This link joins a robot's shoulder to its elbow, 1,250 mm up. Datum: the shoulder axis, along y; x forward, z up.

- Shoulder reducer: body 390 mm, 85 deep from its face at y = −60; 18 M12 on a 426 circle.
- Elbow reducer: body 280 mm, 63 deep from y = −185; 18 M10 and three 10 mm torque pins on a 304 circle.
- Balancing rod: eye 50 wide on a 35 mm pin at x = −198, z = −28, y = −210; pulls 36 kN.
- Two 50 mm stop buffers strike at radius 251, y = −130, with 130 kN. Their lugs stand at 140° and −27° from +x toward +z.
- A 48 mm cable conduit enters at the foot; its cables leave below the elbow. Hose clips, M8, sit outside at z = 186 and 1,062.

Gravity brings 11 kN m. Gear rooms hold oil. No boring head exceeds 100 mm. 1,000 yearly.

Stiffness and many odd faces on one body call for a casting, and ductile iron takes the stop's blow without cracking. A cored box with 10 mm walls leaves room for the cables. At z = 700 it measures about 252 × 218 mm at its corners. Even the full 11 kN m would give only some 16 MPa there.

Both reducer faces look toward +y, so one set-up cuts both seats, circled with an end mill. Each is bored 42 mm deep, but the core slopes outward there, so the seat proper is the first 31 mm. Behind it the cored pocket stands 7 mm clear of the body, which saves deep milling.

The stop lugs are 50 mm thick and widen toward the hub. At its edge 130 kN × 33 mm bends a section about 73 mm wide, at roughly 100 MPa. The wall behind the rear lug is left solid. A 58 mm slot takes the rod's eye, with the pin held on both sides. Sides are drafted 1.5° from the parting. Eyes cast inside hold the cables.

The model, in CadQuery:

```python
"""Link arm."""

import math
import cadquery as cq


class Reducer:
    def __init__(self, body, flange, seat, end, case_r, case_screw):
        self.body, self.flange = body, flange
        self.seat, self.end = seat, end
        self.case_r, self.case_screw = case_r, case_screw


LINK_LENGTH = 1250
STOCK = 3  # on cast faces that are machined
BREAK = 0.5  # lead-in of turned edges
PITCH = {3: 0.5, 4: 0.7, 5: 0.8, 6: 1, 8: 1.25, 10: 1.5, 12: 1.75, 16: 2, 20: 2.5, 24: 3}
OIL_THREAD, DRAIN_THREAD = (8, 1), (12, 1.5)  # DIN 906 plugs
DOWEL = (10, 24)
CRASH_BUFFER = (50, 60, 10, 10)
A2_UNIT = Reducer(390, 460, -70, -155, 213, 12)
A3_UNIT = Reducer(280, 324, -50, -113, 152, 10)
CASE_SCREWS = 18
A2_FACE = 10
STOP_Y = -130
STOP_T = 60
LUG_ANGLES, LUG_ROOT, LUG_TIP = (140, -27), (200, 42), (282, 16)  # the link arm's two stop lugs: radius and half width
EYE = (-198, -28)
LINK_ROWS = [(-100, -262, 222, -120, -268), (0, -252, 212, -80, -284), (120, -203, 190, -76, -302), (250, -163, 161, -84, -320),
             (400, -143, 143, -96, -337), (550, -133, 133, -114, -348), (700, -126, 126, -135, -353), (850, -124, 122, -159, -352),
             (1000, -126, 119, -181, -346), (1110, -140, 128, -190, -338), (1220, -162, 160, -192, -322), (1310, -146, 150, -192, -306)]
LINK_PARTING, LINK_CROWN, LINK_CORNER, LINK_WALL = -240, 24, 22, 10
HUB_R, HUB_FACE, HEAD_R, HEAD_FACE, HEAD_BACK = 218, A2_FACE + A2_UNIT.seat, 163, -185, -264
CASE_SEAT, CASE_ROOM = 42, 7  # a reducer's seat is bored so deep; beyond it the cored pocket stands so far off the case
DOME_ROOM = (52, 60)  # radius and depth of the core in the head's dome
LINK_BOSSES = [(x, y, z) for y, z in ((-364, 525), (-371, 675)) for x in (-80, 80)]
LINK_PADS = [(-340, 186), (-369, 1062)]
LINK_EYES = [(-5, -314, 150), (-5, -358, 900)]  # inside the outer wall; the conduit's end is strapped to the lower one, its cables to the upper
EYE_GAP = (-183, -241)
WAYS = {"+X": (1, 0, 0), "+Y": (0, 1, 0), "-Y": (0, -1, 0), "+Z": (0, 0, 1), "-Z": (0, 0, -1)}


def facing(way, x=0, y=0, z=0):
    """The plane through a point that looks along an axis."""
    return cq.Plane((x, y, z), WAYS["+Y" if way[1] == "X" else "+X"], WAYS[way])


def circle_of(count, r, first=0):
    angles = [math.radians(first + 360 * k / count) for k in range(count)]
    return [(r * math.cos(a), r * math.sin(a)) for a in angles]


def outline(at, points):
    """A closed outline on a plane through (x, y) or (x, y, corner radius)."""
    stops = []
    for k, point in enumerate(points):
        here = cq.Vector(*point[:2])
        if len(point) < 3:
            stops.append([here])
            continue
        a, b = ((cq.Vector(*points[i % len(points)][:2]) - here).normalized() for i in (k - 1, k + 1))
        half = math.acos(a.dot(b)) / 2
        leg = point[2] / math.tan(half)
        middle = (a + b).normalized() * (point[2] * (1 / math.sin(half) - 1))
        stops.append([here + a * leg, here + middle, here + b * leg])

    path = cq.Workplane(at).moveTo(stops[0][0].x, stops[0][0].y)
    for k, stop in enumerate(stops):
        if k and (stop[0] - stops[k - 1][-1]).Length > 1e-6:
            path = path.lineTo(stop[0].x, stop[0].y)
        if len(stop) == 3:
            path = path.threePointArc(stop[1], stop[2])
    return path.close()


def oblong(at, w, h, r, x=0, y=0):
    return outline(at, [(x + w / 2, y + h / 2, r), (x - w / 2, y + h / 2, r), (x - w / 2, y - h / 2, r), (x + w / 2, y - h / 2, r)])


def turn(at, profile):
    """Revolves (r, z) or (r, z, corner radius) about a plane's normal."""
    return outline(cq.Plane(at.origin, at.xDir, -at.yDir), profile).revolve(360, (0, 0, 0), (0, 1, 0))


DRILL_POINT = 1 / math.tan(math.radians(59)) / 2  # a 118 degree point, in diameters


def holes(at, spots, kind, d, depth, rise=0, pitch=0):
    """The room of holes: ream, tap, tap through."""
    pitch = pitch or PITCH.get(d, 0)
    if kind == "ream":
        core, deep = d - 0.2, depth + 2 * (d <= 25)
    else:
        core, deep = round(d - pitch, 1), depth + 3 * pitch
    full = depth + 2 * pitch if kind == "tap through" else depth
    form = turn(facing("+Z"), [(0, rise), (d / 2, rise), (d / 2, -full), (core / 2, -full), (core / 2, -deep),
                               (0, -deep - core * DRILL_POINT)]).val()
    return cq.Workplane(at).pushPoints(spots).eachpoint(lambda loc: form.moved(loc), useLocalCoordinates=True)


def plug_hole(at, size, depth, rise):
    return holes(at, [(0, 0)], "tap through", size[0], depth, rise, size[1])


CASE_DOWELS = circle_of(3, A3_UNIT.case_r, 30)
PIN_SPOTS = circle_of(2, 25, 90)
HUB, HEAD_AXIS = facing("+Y"), facing("+Y", z=LINK_LENGTH)
HUB_SEAT, HEAD_SEAT = facing("+Y", y=HUB_FACE), facing("+Y", y=HEAD_FACE, z=LINK_LENGTH)
STOP_SIDE = facing("-Y", y=STOP_Y + STOP_T / 2)
EYE_SEAT = facing("-Y", EYE[0], -268, EYE[1])
LINK_OIL = [facing("-Y", 0, -186, -10), facing("-Y", -95, HEAD_BACK + 1, LINK_LENGTH), facing("-Y", 0, HEAD_BACK + 1, LINK_LENGTH + 95)]
LINK_DRAINS = [facing("-Z", 0, -142, -HUB_R), facing("+X", HEAD_R + 2, -244, LINK_LENGTH)]
LINK_EARTH = facing("-Z", 70, -283, 70)  # inside the foot


def link_section(z, rear, front, inner, outer, wall=0):
    """A box with round corners and a crowned outer face; its sides are drafted from the parting."""
    rear, front, inner, outer, r = rear + wall, front - wall, inner - wall, outer + wall, LINK_CORNER - wall
    a, b = (abs(y - LINK_PARTING) * math.tan(math.radians(1.5)) for y in (inner, outer))
    return outline(facing("+Z", z=z), [
        (front, LINK_PARTING), (front - a, inner, r), (rear + a, inner, r), (rear, LINK_PARTING), (rear + b, outer, r),
        ((rear + front) / 2, outer - LINK_CROWN, (front - rear) ** 2 / LINK_CROWN / 6), (front - b, outer, r)]).val()


def link_hub(grow=0):
    return turn(HUB, [(0, HUB_FACE + STOCK), (232 + grow, HUB_FACE + STOCK), (232 + grow, -84, 20), (HUB_R + grow, -104, 20),
                      (HUB_R + grow, -160 - grow, 8), (110, -188 - grow, 300), (0, -188 - grow)])


def link_beam():
    skirt = [(-300, 60), (-262, 60), (-247, -84, 52), (-146, -84, 48), (-104, 28, 45), (70, 44, 300), (240, -28), (240, -140), (-300, -140)]
    channel = [(-152, 1250), (-118, 1112, 30), (40, 1122, 60), (58, 1290, 30), (200, 1262), (200, 1400), (-152, 1400)]
    return (
        cq.Workplane(obj=cq.Solid.makeLoft([link_section(*row) for row in LINK_ROWS]))
        .cut(outline(facing("-Y"), skirt).extrude(400))
        # room for the rod
        .cut(outline(facing("-Y"), [(-300, 128), (-110, 70, 20), (-110, -140), (-300, -140)]).extrude(-EYE_GAP[1]))
        # room for the buffer
        .cut(outline(STOP_SIDE, [(-300, 90), (-201, 90), (-180, 126), (-300, 200)]).extrude(STOP_T))
        .cut(outline(facing("-Y", y=HEAD_BACK + 1), channel).extrude(150))
        # the rear wall runs out into the head's rim
        .cut(outline(facing("+X", -200), [(-370, 1030), (-270, 1170, 160), (-270, 1400), (-370, 1400)]).extrude(110))
    )


def link_skin():
    eye_top = STOP_Y - CRASH_BUFFER[0] / 2 - 3
    link = link_hub().union(cq.Workplane(facing("-Y", EYE[0], eye_top, EYE[1])).circle(38).extrude(eye_top - EYE_GAP[0]))
    lug = [(LUG_ROOT[0], -LUG_ROOT[1]), (LUG_TIP[0], -LUG_TIP[1], LUG_TIP[1]), (*LUG_TIP, LUG_TIP[1]), LUG_ROOT]
    for angle in LUG_ANGLES:
        at = facing("-Y", y=STOP_Y + CRASH_BUFFER[0] / 2).rotated((0, 0, angle))
        link = link.union(outline(at, lug).extrude(CRASH_BUFFER[0]).faces("<Y").edges().fillet(4))
    link = link.union(link_beam())
    link = link.union(turn(HEAD_AXIS, [
        (0, HEAD_FACE + STOCK), (HEAD_R, HEAD_FACE + STOCK), (HEAD_R, -230, 100), (HEAD_R - 4, -274, 5), (HEAD_R - 16, -274, 4),
        (HEAD_R - 20, HEAD_BACK, 4), (66, HEAD_BACK, 14), (62, -322, 10), (0, -330)]))
    link = link.union(
        outline(facing("-Y", y=-200, z=LINK_LENGTH), [(-45, 148), (45, 148), (0, 192, 14)])
        .extrude(40).faces("<Y").edges().fillet(5)
    )
    for x, y, z in LINK_BOSSES:
        link = link.union(turn(facing("-Y", x, y, z), [(0, -25), (19, -25), (15, 0, 2), (0, 0)]))
    for y, z in LINK_PADS:
        link = link.union(oblong(facing("-Y", 0, y + 26, z), 166, 50, 12).extrude(28, taper=6))
    return link


def link_rooms():
    rows = [*LINK_ROWS[:-2], (1150, -134, 122, -191, -333)]
    corners_left_solid = [(-300, 142), (-98, 80), (-98, -20), (160, -20), (160, 150), (300, 150), (300, -140), (-300, -140)]
    behind_lug = facing("-Y", y=STOP_Y + STOP_T / 2 + 3 * LINK_WALL)
    hollow = (
        cq.Workplane(obj=cq.Solid.makeLoft([link_section(*row, LINK_WALL) for row in rows]))
        .cut(outline(facing("-Y"), corners_left_solid).extrude(400))
        .cut(link_hub(3))
        .cut(oblong(behind_lug, 100, 110, 20, -180, 140).extrude(STOP_T + 4 * LINK_WALL))  # solid behind the rear lug
        .cut(cq.Workplane(facing("+Y", y=HEAD_BACK - 1, z=LINK_LENGTH)).circle(HEAD_R + 1).extrude(-150 - (HEAD_BACK - 1)))
        .cut(oblong(LINK_EARTH, 26, 50, 10, y=12).extrude(-24))
    )
    for x, y, z in LINK_EYES:
        hollow = hollow.cut(cq.Workplane(facing("+X", x - 6, y, z)).circle(25).circle(16).extrude(12))
    pockets = []
    for at, unit in ((HUB_SEAT, A2_UNIT), (HEAD_SEAT, A3_UNIT)):
        r, floor = unit.body / 2, unit.end - unit.seat - 5
        pocket = turn(at, [(0, floor), (r + CASE_ROOM, floor, 3), (r + CASE_ROOM, 4 - CASE_SEAT), (r - STOCK, 14 - CASE_SEAT),
                           (r - STOCK, 30), (0, 30)])
        if unit is A3_UNIT:  # the head's dome is hollow
            pocket = pocket.union(turn(at, [(0, floor - DOME_ROOM[1]), (DOME_ROOM[0] - 3, floor - DOME_ROOM[1], 10),
                                            (DOME_ROOM[0], floor), (0, floor)]))
        pockets.append(pocket)
    return hollow, *pockets


LINK_PAD_SEATS = [facing("-Y", 0, y, z) for y, z in LINK_PADS]
PAD_SPOTS = [(-62, 0), (30, 0), (62, 0)]

part = link_skin()
for room in link_rooms():
    part = part.cut(room)

# Faces and bores first, then the holes.
for at, unit in ((HUB_SEAT, A2_UNIT), (HEAD_SEAT, A3_UNIT)):
    r = unit.body / 2
    part = part.cut(cq.Workplane(at).circle(unit.flange / 2 + 5).circle(r - 10).extrude(STOCK))
    part = part.cut(turn(at, [(r - 20, -CASE_SEAT), (r, -CASE_SEAT), (r, -BREAK), (r + BREAK, 0), (r - 20, 0)]))
part = part.cut(cq.Workplane(EYE_SEAT).circle(33).extrude(30))  # eye pin head seat
for at in LINK_PAD_SEATS:
    part = part.cut(oblong(at, 176, 60, 10).extrude(2))

for at, unit in ((HUB_SEAT, A2_UNIT), (HEAD_SEAT, A3_UNIT)):
    part = part.cut(holes(at, circle_of(CASE_SCREWS, unit.case_r), "tap", unit.case_screw, 23))
part = part.cut(holes(HEAD_SEAT, CASE_DOWELS, "ream", DOWEL[0], DOWEL[1] / 2))
part = part.cut(holes(EYE_SEAT, PIN_SPOTS, "tap", 5, 12))
for at in LINK_PAD_SEATS:
    part = part.cut(holes(at, PAD_SPOTS, "tap", 8, 12))
for at, deep in zip(LINK_OIL, (38, 12, 12)):
    part = part.cut(plug_hole(at, OIL_THREAD, deep, 3))
part = part.cut(holes(EYE_SEAT, [(0, 0)], "ream", 35, 101))  # eye pin bores, in line
part = part.cut(holes(LINK_EARTH, [(0, 0)], "tap", 6, 14))  # earth bond
for at in LINK_DRAINS:
    part = part.cut(plug_hole(at, DRAIN_THREAD, 18, 4))

result = part
```
